- Covers sixteen countersunk screw heads round a robot's turning seam, and marks the seam for people nearby.
- Datum: the end face of the fixed side, 125 mm across.
- The heads lie in a groove 124 mm in diameter, from 2 to 12 mm behind that face.
- Past the face comes a gap of 0.5 mm, then a housing of the same diameter that turns at up to 180°/s. The band must not touch it.
- It must stay put without tools or glue, and come off by hand when the joint is changed.
- Hands, sleeves and hoses brush over it; splashes of adhesive and cleaner.
- Quantity: 3,000 a year.

It has to go over a 125 mm edge and then sit in a 124 mm groove, so it must stretch. Silicone does, and it can be coloured right through. A compression mould gives the stepped section in one piece.

The main part is moulded 10 mm wide and, once stretched, fills the groove to within 0.2 mm. Its bore is 120 mm, so it grips the groove's floor with 3.3% of stretch. A thinner step with a 121 mm bore runs on over the last 2 mm and ends level with the face, or up to 0.2 mm behind it. The colour thus reaches the seam, and the 0.5 mm gap to the turning side stays open.

The outside is moulded at 122.7 mm. Stretched into place it measures 126.7 mm, 0.83 mm proud of the housing, with both outer edges rounded to 0.6 mm so that sleeves slide over. The groove's sides keep the band from creeping only while it is tight, and that sets the 4 mm of grip. A bore only 0.5 mm under the groove's floor would give 0.4% of stretch. Silicone grows about 0.025% per degree more than an aluminium housing, so 16 degrees of warming would slacken such a band, and a usual moulding tolerance of about ±0.6 mm could do so even when cold. A sleeve could then push it over the groove's 0.5 mm lip and against the turning housing. With 4 mm, even a band moulded 0.6 mm too large keeps 2.8% of stretch, which would take about 110 degrees of warming to use up. Going over the 125 mm edge stretches the band by 4.2%, which is still easy by hand.

CAD program (build123d, mm):

```python
"""Large joint band."""

import math
from dataclasses import dataclass
from build123d import *

PITCH = {2: 0.4, 2.5: 0.45, 3: 0.5, 4: 0.7, 5: 0.8, 6: 1, 8: 1.25}


@dataclass(frozen=True)
class Seam:
    """A stepped, finely turned spigot in a bored H7 socket. A pin clocks it, and radial screws under a blue ring clamp it."""
    d: float
    spigot: float
    fit: float
    band: float
    screw: float
    screw_length: float
    screw_z: float
    rim: float

    @property
    def rebate_r(self): return self.d / 2 - REBATE
    @property
    def band_span(self): return -self.screw_z - self.band / 2, -self.screw_z + self.band / 2
    @property
    def wall(self): return self.rebate_r - self.spigot / 2
    @property
    def thread(self): return self.screw_length + SINK - self.wall + 1.6 * PITCH[self.screw]
    @property
    def nose_r(self): return self.spigot / 2 - NOSE_STEP
    @property
    def groove_z(self): return self.fit + NOSE_LAND + GROOVE_WIDTH / 2
    @property
    def depth(self): return self.groove_z + GROOVE_WIDTH / 2 + GROOVE_LAND
    @property
    def socket_depth(self): return self.depth + END_ROOM
    @property
    def inner_r(self): return self.spigot / 2 - self.rim


LARGE_SEAM = Seam(d=125, spigot=110, fit=10, band=10, screw=4, screw_length=12, screw_z=7, rim=10.5)
SINK = 0.15
END_ROOM = 0.5
NOSE_STEP = 0.6
NOSE_LAND = 2.5
REBATE = 0.5
RING_THICK, RING_GRIP, RING_ROUND = 1.35, 4, 0.6  # the grip is how much smaller than its seat the band is moulded
GROOVE_WIDTH = 2
GROOVE_LAND = 1.5


def chamfered(corners):
    """The points of an outline whose corners are (r, z), or (r, z, chamfer)."""
    points = []
    for before, here, after in zip(corners[-1:] + corners, corners, corners[1:] + corners[:1]):
        if len(here) == 2:
            points.append(here)
            continue
        for other in (before, after):
            share = here[2] / math.dist(here[:2], other[:2])
            points.append((here[0] + (other[0] - here[0]) * share, here[1] + (other[1] - here[1]) * share))
    return points


def half_section(corners):
    with BuildSketch(Plane.XZ) as sketch:
        with BuildLine():
            Polyline(*chamfered(corners), close=True)
        make_face()
    return sketch.sketch


def ring_section(bore, outside, z0, z1, edge=0):
    corners = [(bore / 2, z0), (outside / 2, z0), (outside / 2, z1), (bore / 2, z1)]
    return half_section([(*c, edge) if edge else c for c in corners])


seam = LARGE_SEAM
turning = True

seat, (low, high) = 2 * seam.rebate_r, seam.band_span
outside = seat - RING_GRIP + 2 * RING_THICK
with BuildPart() as part:
    revolve(ring_section(seat - RING_GRIP, outside, low, high), Axis.Z)
    if turning:
        revolve(ring_section(seam.d - RING_GRIP, outside, high, 0), Axis.Z)
    fillet(part.edges().filter_by(GeomType.CIRCLE).group_by(SortBy.RADIUS)[-1], RING_ROUND)

result = part.part
```
